A robot's torch sits on a holder that tips when it is struck and then returns exactly. Inside, a spring pushes a grooved plate upward with 1,400 N against three 8 mm steel balls, and this cover holds the balls. The datum is the joint face with the holder's body, on the spring's axis. The body's flange is 46 mm square, with four M4 threads on a 52 mm circle at its corners. The balls belong on a 32 mm circle, 120° apart, the first midway between two screws; their centres lie 0.5 mm above the joint face. A 14 mm stem rises through the middle and tilts with a blow, when one ball may carry the whole load. Spatter and dust are about. One per robot, 1,500 a year.

The balls decide where the torch returns to, so their seats matter more than anything else on this plate. The blank is laser cut from 6 mm DC01 strip, 46 mm square with 5 mm corners, and is then drilled and reamed.

Each ball is pressed into a blind hole reamed to 7.98 mm, down onto the cone left by the drill. The cone sets its height and the bore its position. With the drill's point, the hole is about 4.8 mm deep, so a 6 mm plate leaves 1.2 mm closed behind it and no dust gets in there.

The middle hole is 19 mm, which gives the 14 mm stem 2.5 mm all round to tilt. Between that hole and each ball seat 2.5 mm remains. Four 4.5 mm holes take the M4 screws, each loaded with 1,400 / 4 = 350 N by the spring at rest. When one ball carries the whole 1,400 N, the load sits off centre and, with the plate taken as rigid, the nearest screw takes up to 55% of it, about 770 N. Over the 8.78 mm² of an M4 that is 88 MPa, which it bears easily. Zinc plating keeps rust off. Whether the soft seats keep their height after many blows is to be tested.

The model, in build123d:

```python
"""Spring cover."""

import math
from collections import namedtuple
from build123d import *

X, Y, Z, ORIGIN = Vector(1, 0, 0), Vector(0, 1, 0), Vector(0, 0, 1), Vector(0, 0, 0)
GRIP = 0.02  # of a pressed shaft
LEAD = 0.5  # lead-in chamfer
CONE = 30  # angle of a lead-in that an O-ring passes
POINT = 140  # of the drills
CLEAR = {3: 3.4, 4: 4.5, 5: 5.5, 6: 6.6, 8: 9, 10: 11, 12: 13.5}
Bolts = namedtuple("Bolts", "d count m start", defaults=[0])
SPRING_COVER_BOLTS = Bolts(52, 4, 4, 45)


def frame(at, way, across=None):
    """A plane at a point, facing that way."""
    way = Vector(way).normalized()
    if across is None:
        across = X if abs(way.X) < 1e-6 else Y if abs(way.Y) < 1e-6 else Z.cross(way)
    return Plane(origin=at, x_dir=across, z_dir=way)


def polar(r, angle, z=0):
    return Vector(r * math.cos(math.radians(angle)), r * math.sin(math.radians(angle)), z)


def spots(points, at=ORIGIN, way=Z, across=None):
    plane = frame(at, way, across)
    return [plane.from_local_coords(Vector(p)) for p in points]


def circle(bolts, at=ORIGIN, way=Z, across=None):
    return spots([polar(bolts.d / 2, bolts.start + 360 * k / bolts.count) for k in range(bolts.count)], at, way, across)


def hull(circles, grow=0):
    """The face inside a band round circles (x, y, radius), taken anticlockwise."""
    rings = [(Vector(x, y), r + grow) for x, y, r in circles]
    pairs = list(zip(rings, rings[1:] + rings[:1]))
    out = [math.degrees(math.atan2((b - a).Y, (b - a).X) - math.acos((r - s) / (b - a).length)) for (a, r), (b, s) in pairs]
    edges = []
    for k, ((a, r), (b, s)) in enumerate(pairs):
        middle = out[k - 1] + (out[k] - out[k - 1]) % 360 / 2
        edges += [Edge.make_three_point_arc(*(a + polar(r, t) for t in (out[k - 1], middle, out[k]))),
                  Edge.make_line(a + polar(r, out[k]), b + polar(s, out[k]))]
    return Face(Wire(edges))


def oblong(w, h, r, x=0, y=0):
    """The corner circles of a rounded rectangle."""
    return [(x + i * (w / 2 - r), y + j * (h / 2 - r), r) for i, j in ((-1, -1), (1, -1), (1, 1), (-1, 1))]


def outline(points):
    """The face inside corners (x, y) or (x, y, radius)."""
    corners = []
    for before, p, after in zip(points[-1:] + points[:-1], points, points[1:] + points[:1]):
        here, r = Vector(p[:2]), p[2] if len(p) > 2 else 0
        u, v = (Vector(before[:2]) - here).normalized(), (Vector(after[:2]) - here).normalized()
        half = math.radians(u.get_angle(v)) / 2
        corners.append([here + u * (r / math.tan(half)), here + (u + v).normalized() * (r / math.sin(half) - r),
                        here + v * (r / math.tan(half))] if r else [here])
    edges = []
    for a, b in zip(corners, corners[1:] + corners[:1]):
        edges += [Edge.make_three_point_arc(*a)] if len(a) == 3 else []
        edges.append(Edge.make_line(a[-1], b[0]))
    return Face(Wire(edges))


def prism(face, plane, start, end):
    return Solid.extrude(plane.offset(start) * face, plane.z_dir * (end - start))


def chamfered(profile):
    """The corners (radius, z) of a turned profile given as (diameter, z) or (diameter, z, chamfer)."""
    points, out = [Vector(p[0] / 2, p[1]) for p in profile], []
    for k, p in enumerate(profile):
        sides = [points[k - 1], points[(k + 1) % len(points)]]
        out += [points[k] + (s - points[k]).normalized() * p[2] for s in sides] if len(p) > 2 else [points[k]]
    return [(p.X, p.Y) for p in out]


def turned(profile, plane=Plane.XY):
    return plane * Solid.revolve(Plane.XZ * outline(chamfered(profile)), 360, Axis.Z)


def ring(outside, bore, start, end, plane=Plane.XY):
    return turned([(bore, start), (outside, start), (outside, end), (bore, end)], plane)


def block(x, y, z):
    return Solid.make_box(x[1] - x[0], y[1] - y[0], z[1] - z[0], Plane((x[0], y[0], z[0])))


Cut = namedtuple("Cut", "kind at way d depth size across pitch cone", defaults=[None, None, 0, 0])


def holes(points, way, d, depth):
    return [Cut("drill", p, way, d, depth) for p in points]


def reamed(points, way, d, depth):
    return [Cut("ream", p, way, d, depth) for p in points]


def core_of(cut):
    """The drill for a tapped or reamed hole, and how much deeper it goes."""
    return (round(cut.d - cut.pitch, 2), 3 * cut.pitch) if cut.kind == "tap" else (round(2 * cut.d) / 2 - 0.25, 1) if cut.kind == "ream" else (cut.d, 0)


def point_length(d):
    return d / 2 / math.tan(math.radians(POINT / 2))


def lead_of(cut):
    """The width of a lead-in, and its angle to the axis."""
    return (cut.cone, CONE) if cut.cone else (LEAD, 45)


def removed(cut):
    """The metal that a feature takes away."""
    plane, d, deep = frame(cut.at, cut.way, cut.across), cut.d, -cut.depth
    if cut.kind == "flat":
        return prism(hull(oblong(*cut.size, d / 2)), plane, deep, 0)
    if cut.kind == "vee":
        section = outline([(-d / 2, 0), (0, deep), (d / 2, 0)])
        return turned([(0, 0), (d, 0), (0, deep)], plane) + prism(section, Plane(cut.at, plane.y_dir, plane.x_dir), 0, cut.size[0])
    if cut.kind == "slit":
        return plane * block((0, cut.depth + 1), (-cut.size[0] / 2, cut.size[0] / 2), (-d / 2, d / 2))
    if cut.kind == "spigot":
        return turned([(d - 2 * LEAD, 0), (d, -LEAD), (d, deep), (d + 40.5, deep), (d + 40.5, 0)], plane)
    if cut.kind == "seat":
        lead, angle = lead_of(cut)
        return turned([(0, 0), (d + 2 * lead, 0), (d, -round(lead / math.tan(math.radians(angle)), 3)), (d, deep), (0, deep)], plane)
    if cut.kind in ("bore", "face", "sink"):
        return ring(d, 0, deep, 0, plane)
    core, spare = core_of(cut)
    below = [(core, deep), (core, deep - spare)] if spare else []
    return turned([(0, 0), (d, 0), (d, deep), *below, (0, deep - spare - point_length(core))], plane)


def machine(cuts):
    """Takes the features out of the part in hand."""
    for cut in (c for c in cuts if c.kind == "flat"):
        add(removed(cut), mode=Mode.SUBTRACT)
    for kinds in (("face",), ("spigot", "bore"), ("seat", "sink"), ("drill", "ream", "tap"), ("vee", "slit")):
        if tools := [removed(c) for c in cuts if c.kind in kinds]:
            add(tools, mode=Mode.SUBTRACT)


SPRING_BODY_D = 46
SPRING_COVER = 6
BALL, BALL_SUNK, BALLS = 8, 0.5, Bolts(32, 3, None)
BALL_SEAT = BALL_SUNK + BALL / 2 / math.sin(math.radians(POINT / 2)) - 1 - point_length(BALL - 0.25)  # each ball is pressed down on the drill's cone
SPRING_COVER_CUTS = reamed(circle(BALLS), -Z, BALL - GRIP, BALL_SEAT) + holes(circle(SPRING_COVER_BOLTS), -Z, CLEAR[4], SPRING_COVER + 0.5)


def spring_cover_blank():
    with BuildPart() as part:
        with BuildSketch():
            RectangleRounded(SPRING_BODY_D, SPRING_BODY_D, 5)
            Circle(9.5, mode=Mode.SUBTRACT)
        extrude(amount=SPRING_COVER)
    return part.part


outside = spring_cover_blank()
room = None
cuts = SPRING_COVER_CUTS

with BuildPart() as part:
    add(outside)
    if room:
        add(room, mode=Mode.SUBTRACT)
    machine(cuts)

result = part.part
```
